- Job: the foot by which a small rover is clamped to its lander.
- Datum: on the rover's flat underside, 10 mm ahead of its centre, heights measured downward.
- Underside: four tapped M3 holes at 67.5 mm left and right, 39 mm front and rear.
- Lander: flat seat 7 mm down. Its clamp hooks over a round lip 170 mm across and 2 mm thick at the rim, and needs a groove 2 mm deep and 4 mm high above it.
- A switch at the datum, 12 mm across at most, must reach the seat.
- A wall flange with screw heads, together 2.9 mm deep, starts 84 mm ahead of the datum.
- Load: 1.0 kN in any direction, acting about 60 mm above the seat.
- Dusty; clamped and freed many times.
- Two a year.

The load tips the rover as well as pulling it: 1.0 kN × 60 mm, shared over 78 mm between two pairs of screws, is about 385 N a screw. A straight pull is 250 N a screw. Even the sum of both, 635 N, is a load that M3 carries easily. So the section can be thin. A 2.5 mm flange lies against the underside, and a 1.8 mm wall runs down from it to the 170 mm lip. 7075 suits that thin, often clamped edge.

The ring is turned from tube, because its 149 mm bore would waste most of a solid disc. Flange side and groove come first, then it is parted and recessed from below. The recess is 162.4 mm across, which just admits the cap screws' heads; they end 1.5 mm above the seat. The lip's upper side slopes, 2 mm out over 1 mm down, and leads the clamp on. Above it the ring is 166 mm across, so it stays 1 mm clear of the wall flange. A clamp that closed all round wouldn't: it needs 4 mm of height above the lip, and at the front the flange and its screw heads leave only 1.1 mm. So the lander's designer is asked to make the clamp as two jaws that grip only the left and right quarters of the lip, where the screws stand; there they clear the flange out to 118 mm from the ring's axis. The ring needs nothing more for them, as its lip and groove run all round, but it is made only once the two jaws are agreed.

The part in CadQuery (millimetres):

```python
"""Launch ring. The lander's clamp is to grip its lip with two jaws, only in the left and right quarters. Origin: on the rover's underside, on the ring's axis; z points down."""

import math
import cadquery as cq

RING_PCD = 156
RING_D = 166
RING_BORE = 149
RING_FLANGE = 2.5
RING_H = 7
RING_SCREW_AT = 30
CLEAR = {2: 2.4, 2.5: 2.9, 3: 3.4, 4: 4.5, 6: 6.6}  # ISO 273 clearance holes


def polar(r, degrees):
    return r * math.cos(math.radians(degrees)), r * math.sin(math.radians(degrees))


RING_SCREWS = [(s * x, e * y) for x, y in [polar(RING_PCD / 2, RING_SCREW_AT)] for s in (1, -1) for e in (1, -1)]

lip, recess = RING_D + 4, RING_D - 3.6
piece = (
    cq.Workplane("XZ")
    .polyline([
        (RING_BORE / 2, 0),
        (RING_D / 2, 0),
        (RING_D / 2, RING_H - 3),
        (lip / 2, RING_H - 2),
        (lip / 2, RING_H),
        (recess / 2, RING_H),
        (recess / 2, RING_FLANGE),
        (RING_BORE / 2, RING_FLANGE),
    ])
    .close()
    .revolve(360, (0, 0, 0), (0, 1, 0))
)
piece = piece.edges(cq.selectors.RadiusNthSelector(0)).chamfer(0.3)
piece = piece.faces("<Z").edges(cq.selectors.RadiusNthSelector(-1)).chamfer(0.3)
piece = piece.faces(">Z").edges().chamfer(0.3)

result = (
    piece.copyWorkplane(cq.Workplane("XY", origin=(0, 0, RING_FLANGE)))
    .pushPoints(RING_SCREWS)
    .hole(CLEAR[3], RING_FLANGE)
)
```
